We need 80 brackets a year to hold the end stops of a sliding shuttle. One bracket must serve for both kinds of stop: a stop bolt, 50 mm long, and a shock absorber of similar length. Both have an M10 x 1 thread and a 4 mm lock nut.

Datum: the table top, and the plane where the shuttle's steel dog comes to rest. The stop's axis is 37 mm above the table and square to that plane. The dog's underside is 30 mm above the table. Two M5 threads in the table lie on the stop's centreline, 3 mm in front of the rest plane and 11 mm behind it.

The push is up to 450 N along the axis at every stroke. Other moving parts pass 52 mm above the table, 9 mm to one side of the axis and 11 mm to the other. Two air hoses that cross the shuttle's front edge pass lower, with their undersides 48 mm above the table.

The gap is narrow, so the bracket is an L only 16 mm wide, 8 mm either side of the axis. That leaves 1 mm on the tight side. The top is at 46 mm, 6 mm under the shuttle but only 2 mm under its two air hoses, so these must be tied up where they cross, or they sag and rub on the bracket.

The upright wall stands 27 to 39 mm behind the rest plane, so most of a 50 mm bolt lies in front of it and the lock nut can be reached. It is 12 mm thick and tapped M10 x 1 right through, so stop bolt and absorber both fit.

The foot is 8 mm thick and runs forward to 13 mm past the rest plane, under the dog, to take both screws. The push tips the bracket over its rear edge. The front screw is 42 mm from that edge and sees about 270 N.

The foot is most stressed just in front of the wall, where the two screws bend it with about 11,200 N·mm. On 171 mm³ that is 65 MPa, which milled 6061 carries.

CAD program (CadQuery, mm):

```python
"""Stop bracket. y = 0 is where the dog comes to rest."""

import cadquery as cq

CLEAR = {3: 3.4, 4: 4.5, 5: 5.5, 6: 6.6, 8: 9}
STOP_W = 16
STOP_BASE = 8
STOP_FOOT = (-39, 13)
STOP_WALL = 12
STOP_H, STOP_TOP = 37, 46
STOP_BOLTS = [(0, 3), (0, -11)]

piece = (
    cq.Workplane("YZ")
    .polyline(
        [
            (STOP_FOOT[0], 0),
            (STOP_FOOT[1], 0),
            (STOP_FOOT[1], STOP_BASE),
            (STOP_FOOT[0] + STOP_WALL, STOP_BASE),
            (STOP_FOOT[0] + STOP_WALL, STOP_TOP),
            (STOP_FOOT[0], STOP_TOP),
        ]
    )
    .close()
    .extrude(STOP_W / 2, both=True)
)
piece = (
    piece.copyWorkplane(cq.Workplane("XY"))
    .pushPoints(STOP_BOLTS)
    .circle(CLEAR[5] / 2)
    .cutBlind(STOP_BASE)
)
piece = (
    piece.copyWorkplane(cq.Workplane("XZ", origin=(0, STOP_FOOT[0], 0)))
    .center(0, STOP_H)
    .circle(10 / 2)
    .cutBlind(-STOP_WALL)  # M10 x 1
)

result = piece
```
